We need the floor plate of a welding robot's pedestal. A square steel column, 315 mm outside with 8 mm walls and 16 mm corner radii, is welded upright on its middle. Take the column's centre on the floor as datum.

The plate is held to a concrete floor by four M20 anchors, whose places you choose. A socket must reach each nut past the column. The cell leaves 500 mm square for the plate.

At worst the robot overturns the pedestal with 2.5 kN m, in any direction, and twists it with 2.7 kN m when its waist runs into the stop. The whole robot weighs 260 kg. It stands indoors among spatter and grinding dust. 600 a year.

The overturning moment sets the anchors' spread. I put them at the corners, on a 380 mm square, 53 mm diagonally from the column's corners, with room for a socket. Tipped across its corners, the plate hangs on one anchor: 2.5 kN m / 0.54 m = 4.6 kN.

That pull also bends the plate. Across the corner it is about 204 mm wide, and at 19.05 mm thick it sees 4,600 × 53 / 12,300 = 20 MPa. Strength is ample; the thickness keeps the foot stiff under a robot that must repeat its path.

The plate is 450 mm square, so 35 mm of metal lies outside each anchor's centre, and 67 mm shows beyond the column for the weld. S235 welds well to the column, and plasma cuts this thickness to an outline that needs no accuracy. The four 22 mm holes are drilled, with 2 mm of play for anchors set in concrete.

The part in FreeCAD (millimetres):

```python
"""Pedestal sole. The origin is on the robot's waist axis at the pedestal's top, 500 above the floor; the column's centre is at x = -22."""

import FreeCAD as App
import Part
from FreeCAD import Vector

PEDESTAL_H = 500
PEDESTAL_X = -22  # the column's centre, set back from the waist axis
PLATE_T = 19.05
SOLE = (450, 20)


def grid(us, vs, centre=(0, 0)):
    return [(centre[0] + u, centre[1] + v) for u in us for v in vs]


ANCHORS, ANCHOR_D = grid((-190, 190), (-190, 190), (PEDESTAL_X, 0)), 22

width, r = SOLE
sole = Part.makeBox(width, width, PLATE_T, Vector(PEDESTAL_X - width / 2, -width / 2, -PEDESTAL_H))
sole = sole.makeFillet(r, [e for e in sole.Edges if e.BoundBox.ZLength > PLATE_T / 2])

# with four anchor holes
holes = [Part.makeCylinder(ANCHOR_D / 2, PLATE_T + 2, Vector(x, y, -PEDESTAL_H - 1)) for x, y in ANCHORS]
sole = sole.cut(Part.makeCompound(holes))

result = sole
Part.show(result)
```
